The right flank of a delivery robot's upper body: a white cover that guests see and luggage hits. Heights are from the floor; other positions from the robot's middle.

- Half width of the body: 230 mm at 392 high, 197 at 590, 189 at 694, 200 at 1,010.
- Seams: 147 mm from the middle plane in front, 136 behind; from 484 up the rear one follows the display's housing, at about 151. Neighbours' tongues reach 6 mm behind both, 3.3 mm under the skin; they are cut away behind the light band, from 674 to 710.
- Door: from 424 to 903 it takes the place of the front seam. It reaches 163 from the middle plane and needs a 2 mm gap.
- Below, the collar ends at 392. Above, the cap lies on the rim, which is 984 high behind and falls forward at 11.5° from 92 behind the middle.
- Frame: uprights 70 ahead and 105 behind, outer faces at 175, drilled at heights 520, 640 and 850. Screws come from inside.
- A level light band at 692: LED strip under a lens, 26 mm high, 4 deep.
- A lamp housing, 120 mm wide, stands at 201 from 810 up. It takes two 4.2 mm screws at about 890, and a 32 mm speaker behind it at 856.
- No screws visible. 1,500 a year.

A large, doubly curved white cover at this volume is an injection moulding. ABS gives a good surface and takes knocks. The wall is 3 mm, which leaves 0.3 mm to the neighbours' tongues; seams have 0.5 mm gaps.

Six bosses reach in to the uprights. Their cored holes take 4.2 mm screws from inside, so the outside stays clean. Level ribs at 520, 640 and 770 mm, 8 mm high, stiffen the wall; the lower two run through four of the bosses toward the free edges. They are about 1.3 to 2 mm thick, thinner than the wall, to limit sink marks.

The light band lies in a 4 mm groove, with the wall following behind it. The groove also hides a hole for the lead and the 8 mm hole where the sprue is drilled out.

The flank rises to a flat pad for the lamp housing. A rib on the pad fits inside the housing's lower rim and locates it; the two screws carry its weight. The speaker's hole is 32.5 mm.

CAD program (CadQuery, mm):

```python
"""Right shell."""

import math
import cadquery as cq

FAR = 400


def polar(radius, angle, centre=(0, 0)):
    return centre[0] + radius * math.cos(math.radians(angle)), centre[1] + radius * math.sin(math.radians(angle))


def tan(angle):
    return math.tan(math.radians(angle))


WALL, DRAFT, SEAM, BOND = 3, 1, 0.5, 0.1
BOSS_D = 7.6
PILOT_D = 3.3
CLEAR = {2.5: 2.9, 3: 3.4, 4: 4.5, 5: 5.5, 6: 6.6}  # ISO 273 medium
RIB_H, RIB_T, RIB_Y, RIB_ZS = 8, 1.3, 169, (520, 640, 770)
CORNER_R = WALL / 2
ROOT_R = WALL / 4
GATE_ROOM, GATE_POCKET_D = 1, 8  # the room that a gate's vestige stands in
BODY_ROWS = (
    (370, 233, 233, 233, 2, 2),
    (392, 230, 230, 230, 2, 2),
    (430, 220, 225, 222, 2.2, 2.15),
    (500, 206, 215, 209, 2.8, 2.65),
    (590, 192, 204, 197, 4.1, 3.7),
    (694, 181, 197, 189, 5.6, 5),
    (830, 177, 202, 193, 6, 5.8),
    (1010, 172, 211, 200, 6, 6.5),
)
OUTLINE_POINTS = 48
SKIRT_TOP = 334
WAIST_R = 235
WAIST_TOP = 392
SHELL_Z = WAIST_TOP + SEAM
RIM_Z, RIM_KNEE, RIM_SLOPE, KNEE_R = 984, -92, 11.5, 200
FRONT_SEAM, REAR_SEAM = 147, 136
BELT_Z = 692
BELT_H = 26
BELT_DEPTH = 4
DOOR_HALF_OUTLINE = ((82, 409), (163, 424), (163, 903), (69, 922), (57, 904), (0, 911))
DOOR_GAP, DOOR_CORNER = 2, 9
HOUSING_X, HOUSING_LEAN, HOUSING_HALF, HOUSING_H, HOUSING_CHAMFER = -210, 2, 150, 500, 16
POD_X, POD_SLANT, POD_WALL = -5, 14, 2.5
PAD_ROWS = ((186, 78, 972, 797), (201, 61, 957, 809))  # y, half width, top, bottom
POD_ROWS = ((201, 60, 957, 810), (213, 51.5, 938, 812), (237, 46, 900, 815))
BAR_Z = 928
POD_SCREWS, SPEAKER_AT, SPEAKER_D = [(-30, 895), (6, 890)], (POD_X, 856), 32
CAP_TOP = 1004
UPRIGHT_W, UPRIGHT_Y, UPRIGHT_XS = 20, 165, (70, -105)
SHELL_SCREW_ZS = (520, 640, 850)
SHELL_SCREWS = [(x, z) for x in UPRIGHT_XS for z in SHELL_SCREW_ZS]
BELT_LEAD_X = -161
LEAD_HOLE = 12
LEAD_SHIFT = 3
POD_LEAD = -30
SHELL_GATE_X = -45
GATE_HOLE = 8


def polygon(points, radius, grow=0):
    """A counter-clockwise polygon with round corners, its sides moved out by grow."""
    points = [cq.Vector(*p) for p in points]
    normals = [(b - a).normalized().cross(cq.Vector(0, 0, 1)) for a, b in zip(points, points[1:] + points[:1])]
    corners = [p + (m + n) * (grow / (1 + m.dot(n))) for p, m, n in zip(points, normals[-1:] + normals, normals)]
    corners = [(p.x, p.y) for p in corners]
    return cq.Sketch().polygon(corners + corners[:1]).vertices().fillet(radius)


def symmetric(half):
    """The whole outline from its left half."""
    return list(half) + [(-u, v) for u, v in reversed(half) if u]


def rods(places, d, start, end):
    """Round rods along y, placed by x and z."""
    return cq.Workplane("XZ", origin=(0, start, 0)).pushPoints(places).circle(d / 2).extrude(start - end)


def cone(start, way, d, length, draft):
    """A drafted round feature: d across at its start, widening along its way."""
    return cq.Solid.makeCone(d / 2, d / 2 + length * tan(draft), length, cq.Vector(*start), cq.Vector(*way))


def feet(part):
    """The edges round whatever stands on a face of a part, or is sunk in it."""
    return [edge for face in part.faces().vals() for foot in face.innerWires() for edge in foot.Edges()]


def is_crease(part, edge, least=30):
    """Whether the faces of a part meet at an angle at an edge."""
    middle = edge.positionAt(0.5)
    normals = [face.normalAt(middle) for face in edge.ancestors(part.val(), "Face").Faces()]
    return len(normals) > 1 and math.degrees(normals[0].getAngle(normals[1])) > least


def row_at(rows, z):
    """The sizes at a height, on a smooth curve through the rows."""
    k = min(max(sum(row[0] <= z for row in rows) - 1, 0), len(rows) - 2)
    step = rows[k + 1][0] - rows[k][0]
    t = (z - rows[k][0]) / step

    def slope(j, i):
        low, high = rows[max(j - 1, 0)], rows[min(j + 1, len(rows) - 1)]
        return (high[i] - low[i]) / (high[0] - low[0]) * step

    return [(1 + 2 * t) * (1 - t) ** 2 * rows[k][i] + t * (1 - t) ** 2 * slope(k, i) + t * t * (3 - 2 * t) * rows[k + 1][i] + t * t * (t - 1) * slope(k + 1, i) for i in range(1, 6)]


def plan_point(row, angle):
    """The point of a superelliptic plan at a bearing from the front."""
    front, rear, half, full_front, full_rear = row
    c, s = polar(1, angle)
    reach, n = (front, full_front) if c > 0 else (rear, full_rear)
    return cq.Vector(c, s, 0) * ((abs(c) / reach) ** n + (abs(s) / half) ** n) ** (-1 / n)


def plan_normal(row, angle):
    return (plan_point(row, angle + 0.1) - plan_point(row, angle - 0.1)).normalized().cross(cq.Vector(0, 0, 1))


def skin_point(rows, z, angle, inset=0):
    row = row_at(rows, z)
    normal = plan_normal(row, angle)
    lean = (plan_point(row_at(rows, z + 0.5), angle) - plan_point(row_at(rows, z - 0.5), angle)).dot(normal)
    return plan_point(row, angle) - normal * (inset * math.hypot(1, lean)) + cq.Vector(0, 0, z)


def skin_at(rows, z, inset, x):
    """The point of the skin at a height and a given x on the left."""
    low, high = 180, 0
    for _ in range(24):
        middle = (low + high) / 2
        point = skin_point(rows, z, middle, inset)
        low, high = (middle, high) if point.x < x else (low, middle)
    return point


BEARINGS = [360 * k / OUTLINE_POINTS - 90 for k in range(OUTLINE_POINTS)]


def ring(points):
    return cq.Wire.assembleEdges([cq.Edge.makeSpline(points, periodic=True, parameters=list(range(len(points) + 1)))])


def skin_loft(rows, inset, count):
    heights = [rows[0][0] + (rows[-1][0] - rows[0][0]) * k / (count - 1) for k in range(count)]
    return cq.Solid.makeLoft([ring([skin_point(rows, z, a, inset) for a in BEARINGS]) for z in heights])


def body(inset):
    """The upper body, inset from its skin."""
    return skin_loft(BODY_ROWS, inset, 13)


def side_view(bottom):
    """All between a level and the rim."""
    blend = KNEE_R * tan(RIM_SLOPE / 2)
    return (
        cq.Workplane("XZ")
        .moveTo(-FAR, bottom)
        .lineTo(-FAR, RIM_Z)
        .lineTo(RIM_KNEE - blend, RIM_Z)
        .tangentArcPoint(polar(blend, -RIM_SLOPE, (RIM_KNEE, RIM_Z)), relative=False)
        .lineTo(FAR, RIM_Z - tan(RIM_SLOPE) * (FAR - RIM_KNEE))
        .lineTo(FAR, bottom)
        .close()
        .extrude(-FAR)
    )


BACK = cq.Plane(origin=(HOUSING_X, 0, RIM_Z), xDir=(0, 1, 0), normal=(1, 0, -tan(HOUSING_LEAN)))


def housing(inset, start):
    """The box round the rear display."""
    half = ((HOUSING_HALF - HOUSING_CHAMFER / 2, -HOUSING_H), (HOUSING_HALF, HOUSING_CHAMFER - HOUSING_H), (HOUSING_HALF, 40))
    outlines = [
        polygon(symmetric(half), 8 - inset, depth * tan(2 * DRAFT) - inset).moved(cq.Location(cq.Vector(0, 0, depth)))
        for depth in (start, 90)
    ]
    return cq.Workplane(BACK).placeSketch(*outlines).loft(ruled=True)


def pod_outline(y, half, top, bottom, inset=0):
    half, top, bottom = half - inset, top - inset * 1.9, bottom + inset
    return (
        cq.Workplane("XZ", origin=(0, y, 0))
        .moveTo(POD_X + half, bottom + half)
        .lineTo(POD_X + half, top - half * tan(POD_SLANT))
        .lineTo(POD_X - half, top + half * tan(POD_SLANT))
        .lineTo(POD_X - half, bottom + half)
        .threePointArc((POD_X, bottom), (POD_X + half, bottom + half))
        .close()
        .val()
    )


def belt_groove(inset):
    start = REAR_SEAM - 10
    inner = (BELT_H - 1) / 2 + inset
    outer = inner + (WAIST_R - start) * tan(DRAFT)
    return (
        cq.Workplane("YZ", origin=(-FAR, 0, 0))
        .polyline([(start, BELT_Z - inner), (WAIST_R, BELT_Z - outer), (WAIST_R, BELT_Z + outer), (start, BELT_Z + inner)])
        .close()
        .extrude(2 * FAR)
        .cut(cq.Workplane(obj=body(BELT_DEPTH + inset)))
    )


def side_form(inset):
    """The left flank with its belt groove and the pad that the pod stands on."""
    (y0, *root), (y1, *face) = PAD_ROWS
    pad = cq.Solid.makeLoft([pod_outline(y0 - inset, *root, inset / 3), pod_outline(y1 - inset, *face, inset / 3)])
    form = cq.Workplane(obj=body(inset)).union(cq.Workplane(obj=pad))
    edges = form.faces("|Y").edges() if inset else form.newObject(feet(form))
    return edges.fillet(CORNER_R).cut(belt_groove(inset))


def side_bounds():
    """What the seams, the door and the display housing leave to the left shell."""
    door = (
        cq.Workplane("YZ", origin=(110, 0, 0))
        .placeSketch(polygon(symmetric(DOOR_HALF_OUTLINE), DOOR_CORNER, DOOR_GAP))
        .extrude(FAR - 110)
    )
    return (
        cq.Workplane("XY", origin=(0, 0, SKIRT_TOP))
        .polyline([(-FAR, REAR_SEAM + SEAM), (0, REAR_SEAM + SEAM), (20, FRONT_SEAM + SEAM), (FAR, FRONT_SEAM + SEAM), (FAR, FAR), (-FAR, FAR)])
        .close()
        .extrude(CAP_TOP + 20 - SKIRT_TOP)
        .cut(door)
        .cut(housing(-SEAM, -40))
    )


def pod_key():
    """A rib."""
    root, half, _, bottom = POD_ROWS[0]
    pod = cq.Solid.makeLoft([pod_outline(*row, POD_WALL + 0.3) for row in POD_ROWS])
    return (
        cq.Workplane("XY")
        .box(2 * 36, 2.8, half, centered=(True, False, False))
        .translate((POD_X, root, bottom))
        .intersect(cq.Workplane(obj=pod))
        .cut(cq.Workplane(obj=cone((POD_X, root, bottom + half), (0, 1, 0), 2 * (half - POD_WALL - 2.6), WALL, DRAFT)))
    )


def side_ribs():
    """Level ribs that end short of the shell's free edges; the lower two run through four bosses."""
    root = RIB_T / 2 + (WAIST_R - RIB_Y) * tan(0.6)
    ribs = cq.Workplane("YZ", origin=(-FAR, 0, 0))
    for z in RIB_ZS:
        ribs = ribs.polyline([(RIB_Y, z - RIB_T / 2), (WAIST_R, z - root), (WAIST_R, z + root), (RIB_Y, z + RIB_T / 2)]).close()
    return (
        ribs.extrude(2 * FAR)
        .intersect(cq.Workplane(obj=body(WALL - 1)))
        .cut(cq.Workplane(obj=body(WALL + RIB_H)))
    )


def depth_of(point):
    """How far a point on the left lies under the skin."""
    return skin_at(BODY_ROWS, point.z, WALL, point.x).y + WALL - point.y


def make_left_shell():
    seat, (pod_root, _, _, pod_bottom) = UPRIGHT_Y + UPRIGHT_W / 2, POD_ROWS[0]
    shell = (
        side_form(0)
        .intersect(side_bounds())
        .intersect(side_view(SHELL_Z))
        .cut(side_form(WALL))
        .union(pod_key())
        .union(side_ribs())
    )

    def is_root(edge):
        middle = edge.positionAt(0.5)
        return (
            edge.Length() > BOND
            and any(abs(middle.z - z) < RIB_T for z in RIB_ZS)
            and abs(depth_of(middle) - WALL) < 0.3
            and is_crease(shell, edge)
        )

    ribbed = shell.edges().filter(is_root).fillet(ROOT_R)

    # Cored screw bosses, each from its seat to the wall
    seats = [((x, seat, z), skin_at(BODY_ROWS, z, WALL, x).y - seat) for x, z in SHELL_SCREWS]
    for place, reach in seats:
        ribbed = ribbed.union(cq.Workplane(obj=cone(place, (0, 1, 0), BOSS_D, reach + 1.6, 0.6)))
    for place, reach in seats:
        ribbed = ribbed.cut(cq.Workplane(obj=cone(place, (0, 1, 0), PILOT_D, reach - 0.8, -0.5)))

    return (
        ribbed.cut(rods(POD_SCREWS, CLEAR[4], seat, FAR))
        .cut(rods([(POD_X, pod_bottom - GATE_POCKET_D / 4)], GATE_POCKET_D, pod_root - GATE_ROOM, pod_root))  # for the pod's gate
        .cut(rods([SPEAKER_AT], SPEAKER_D + 0.5, seat, FAR))
        .cut(rods([polar(POD_LEAD, -POD_SLANT, (POD_X, BAR_Z - 10))], 20, seat, FAR))  # the pod light's lead
        .cut(rods([(BELT_LEAD_X + LEAD_SHIFT, BELT_Z)], LEAD_HOLE, REAR_SEAM, FAR))  # the belt's lead
        .cut(rods([(SHELL_GATE_X, BELT_Z)], GATE_HOLE, seat, FAR))  # where the sprue is drilled out
    )


result = make_left_shell().mirror("XZ")
```
